- Shaft of a microscope's coarse focus: two knobs turn it, and it lifts the tube (15 N) by 18 to 26 mm a turn over 56 mm.
- Datum: the middle of a brass rack, 6 mm wide, module 0.4, 20 degrees. Its pitch line lies 3 mm from the shaft's axis.
- The housing has a through bore of 7 mm. Bronze bushes of 5 mm bore go in afterwards, from 8 to 12.5 mm on either side.
- Both knobs start 13.1 mm from the datum, against wave washers.
- The left knob is fixed for good. Its bore is 4 mm, 13.5 mm deep.
- The right knob has a 5 mm bore, 16 mm deep. An M3 screw along the axis, its tip 22.1 mm from the datum, draws it inward to set the drag. An M3 set screw 3.5 mm from its face then locks it, wherever it ends up.
- Torque at a knob is up to 165 N mm.
- Dry indoor use; 300 a year.

A 3 mm pitch radius at module 0.4 gives 15 teeth and 2π x 3 = 18.8 mm a turn. The tube loads the shaft with 15 x 3 = 45 N mm.

The shaft is alloy steel against wear, turned, hobbed and nickel plated.

- The tooth tips measure 6.8 mm, so the pinion passes the 7 mm bore before the bushes close it in.
- The root circle is 5.0 mm and the journals are 4.96 mm, so the hob runs out on both sides without touching them.
- The teeth are 7 mm long on a 6 mm rack, which allows 0.5 mm of end shift either way.
- On the left, a knurled seat of 4.02 mm takes the pressed knob against a shoulder. It is the thinnest section: 16 x 165 / (π x 4.02³) = 13 MPa.
- The right end stays full size and has an M3 thread 6 mm deep, of which the drag screw uses 5 mm.
- The flat for the set screw is 4.5 mm long, so the 3 mm screw still lands on it when the knob is drawn in or let out by 0.7 mm.

The model, in FreeCAD:

```python
"""Coarse pinion."""

from math import acos, cos, degrees, pi, radians, sin, tan

import FreeCAD as App
import Part
from FreeCAD import Vector

PLAY = 0.04
PITCH = {1.6: 0.35, 2: 0.4, 2.5: 0.45, 3: 0.5, 4: 0.7, 5: 0.8, 6: 1}
WAVE_GAP = 0.6
LEAD_IN = 0.3
MODULE = 0.4
TEETH = 15
JOURNAL = 5
SLIDE_W = 25
COARSE_SEAT_D = 4
COARSE_SEAT_L = 12
COARSE_KNOB_X = SLIDE_W / 2 + WAVE_GAP
TENSION_SEAT_L = 14
TENSION_FLAT = 2
TENSION_LOCK_Z = 3.5
RACK_W = 6
Z = Vector(0, 0, 1)


def polar(r, angle):
    return Vector(r * cos(radians(angle)), r * sin(radians(angle)), 0)


def turned(*corners):
    """Revolves corners (r, z) about the z axis."""
    points = [Vector(r, 0, z) for r, z in corners]
    profile = Part.Face(Part.makePolygon(points + points[:1]))
    return profile.revolve(Vector(0, 0, 0), Z, 360)


def block(xs, ys, zs):
    return Part.makeBox(xs[1] - xs[0], ys[1] - ys[0], zs[1] - zs[0], Vector(xs[0], ys[0], zs[0]))


def span(width, middle=0):
    return middle - width / 2, middle + width / 2


def tapped(d, at, along, depth):
    """A blind thread, with its core hole three pitches deeper."""
    pitch = PITCH[d]
    thread = Part.makeCylinder(d / 2, depth, at, along)
    core = Part.makeCylinder((d - pitch) / 2, depth + 3 * pitch, at, along)
    return thread.fuse(core)


def lead_in(r, end, way):
    """Corners of the chamfer on a spigot that points up (1) or down (-1), from its end face to its side."""
    return [(r - LEAD_IN, end), (r, end - way * LEAD_IN)]


def involute(module, teeth):
    pitch_r = module * teeth / 2
    base, tip, root = pitch_r * cos(radians(20)), pitch_r + module, pitch_r - 1.25 * module
    roll = lambda r: tan(acos(base / r)) - acos(base / r)
    half = lambda r: degrees((pi / 2 - 0.1) / teeth + roll(pitch_r) - roll(max(r, base)))
    radii = (root, base, (base + tip) / 2, tip)
    edges = []
    for a in (360 * k / teeth for k in range(teeth)):
        rising = [polar(r, a - half(r)) for r in radii]
        falling = [polar(r, a + half(r)) for r in reversed(radii)]
        next_root = polar(root, a + 360 / teeth - half(root))
        edges += [
            Part.makeLine(rising[0], rising[1]),
            Part.Arc(*rising[1:]).toShape(),
            Part.Arc(rising[3], polar(tip, a), falling[0]).toShape(),
            Part.Arc(*falling[:3]).toShape(),
            Part.makeLine(falling[2], falling[3]),
            Part.Arc(falling[3], polar(root, a + 180 / teeth), next_root).toShape(),
        ]
    return Part.Face(Part.Wire(edges))


def knob_seat(r, shoulder, way, d, length):
    """Corners of the knurled end on which a knob is pressed."""
    seat, end = d / 2 + 0.01, shoulder + way * length
    return [(r, shoulder), (seat, shoulder), (seat, end - way * 0.5), (seat - 0.2, end), (0, end)][::way]


r, end = (JOURNAL - PLAY) / 2, COARSE_KNOB_X + TENSION_SEAT_L
pinion = turned(*knob_seat(r, -COARSE_KNOB_X, -1, COARSE_SEAT_D, COARSE_SEAT_L), *lead_in(r, end, 1)[::-1], (0, end))

gear = involute(MODULE, TEETH).extrude(Z * (RACK_W + 1))
gear.translate(Vector(0, 0, -(RACK_W + 1) / 2))
pinion = pinion.fuse(gear).removeSplitter()

pinion = pinion.cut(block((TENSION_FLAT, JOURNAL), span(JOURNAL), span(4.5, COARSE_KNOB_X + TENSION_LOCK_Z)))
pinion = pinion.cut(tapped(3, Vector(0, 0, end), -Z, 6))

result = pinion.removeSplitter()
Part.show(result)
```
